When a child rebuilds this toy robot, the joint between the lifting link and the post that carries the load deck has to open by hand, with a pull of roughly 10 to 15 N, and close again by a push. The post is 2.9 mm thick with a 4.25 mm hole and must turn freely; 0.3 mm behind it the link begins, with a 4.1 mm hole for 6.5 mm, a 3.1 mm hole for the next 6.8 mm, and a 4 mm hole beyond that. Lifting puts about 2 N across the joint, and a nose that is held puts several times that. There are two joints to a robot, 100,000 a year.

Fingers need something to hold, so the head is 9.8 mm across and 5.4 mm high, hollowed by a 5 mm bore to avoid sink marks. Under it a 4 mm shank passes through the post, which turns on it, and continues into the link's wide hole. The crosswise load therefore rests on the solid shank and not on the snap.

Beyond the shank a 3 mm pin ends in two legs, 0.95 mm thick and 4.1 mm long, with 0.4 mm barbs that spring out behind the narrow hole. Their backs are sloped at 45°, so a straight pull folds them in again. I estimate 12 N for legs that have room to close, to be tested.

The barbs are 1.92 mm wide, and their corners meet the round 3.1 mm hole first: each leg bends √(1.9² − 0.96²) − √(1.55² − 0.96²) ≈ 0.42 mm at the barb's crest, 4.5 mm from its root. Its rounded outer face lies 0.56 mm from the section's centroid, so the strain is 3 × 0.56 × 0.42 / 4.5² ≈ 3.5 %. Acetal is the choice for that repeated bending, but how often it stands this is to be tested. The mould parts along the axis, and one slide hollows the head.

The legs need room to close. Their tips, 1.6 mm beyond the crests, each move in 0.42 × (1 + 1.5 × 1.6 / 4.5) ≈ 0.64 mm, and the 1.1 mm slot between the legs would give each only 0.55 mm: they would meet before the barbs are through, and the pull would climb above 12 N. From the backs of the barbs to the tips the slot is therefore 1.5 mm wide, which gives each 0.75 mm.

The model, in CadQuery:

```python
"""Knob. A push pin, drawn from under its head: the post turns on its shank, and its barbs catch in the link. A pull of about 12 N is meant to free it."""

import math
import cadquery as cq

DRAFT = 1
LEAD_IN = 0.3
SNAP_PIN, SNAP_LEG, SNAP_BARB, SNAP_TIP, SNAP_PLAY = 3, 0.95, 0.4, 1.6, 0.1  # split ends of the push pins
KNOB_HIGH = 5.4
KNOB_PIN, KNOB_STEP_X, KNOB_CATCH_X, KNOB_LEGS = 4, 28, 21, 4.1
KNOB_SLOT = 1.5  # between the barbs, whose tips close further than the legs
POST_X = (34.6, 37.6)


def turned(*profile):
    """A round body from its (radius, height) profile."""
    return cq.Workplane("XZ").polyline(profile).close().revolve(360, (0, 0), (0, 1))


def block(x, y, low, high):
    return cq.Workplane("XY", origin=(0, 0, low)).box(x, y, high - low, centered=(True, True, False))


def pin_head(d, high, r):
    """The head of a push pin, which is moulded lying down: both faces are slightly coned for draft."""
    cone = d / 2 * math.tan(math.radians(DRAFT))
    head = turned((0, 0), (d / 2, cone), (d / 2, high - cone), (0, high))
    return head.edges("%CIRCLE").edges(">Z").fillet(r)


step, catch = (x - POST_X[1] - 0.1 for x in (KNOB_STEP_X, KNOB_CATCH_X - SNAP_PLAY))
root = catch + KNOB_LEGS
tip = catch - SNAP_TIP - SNAP_BARB
r = SNAP_PIN / 2

# Shank with a lead-in at its step, and the thinner pin below it
shank = turned(
    (0, 1),
    (KNOB_PIN / 2, 1),
    (KNOB_PIN / 2, step + LEAD_IN),
    (KNOB_PIN / 2 - LEAD_IN, step),
    (r, step),
    (r, catch),
    (0, catch),
)

# Barbs with a ramp on their backs, so that they pull out again
barbs = turned(
    (0, catch),
    (r, catch),
    (r + SNAP_BARB, catch - SNAP_BARB),
    (r + SNAP_BARB, catch - SNAP_BARB - LEAD_IN),
    (r - LEAD_IN, tip),
    (0, tip),
).intersect(block(0.64 * SNAP_PIN, 2 * SNAP_PIN, tip, catch))

# Drafted pocket in the head
pocket = turned(
    (0, 1.6),
    (2.5 - (KNOB_HIGH - 1.6) * math.tan(math.radians(DRAFT)), 1.6),
    (2.5, KNOB_HIGH),
    (0, KNOB_HIGH),
)

result = (
    pin_head(9.8, KNOB_HIGH, 1.2)
    .union(shank)
    .union(barbs)
    .cut(block(2 * SNAP_PIN, SNAP_PIN - 2 * SNAP_LEG, tip, root))
    .cut(block(2 * SNAP_PIN, KNOB_SLOT, tip, catch))  # lets the tips close
    .cut(pocket)
)
```
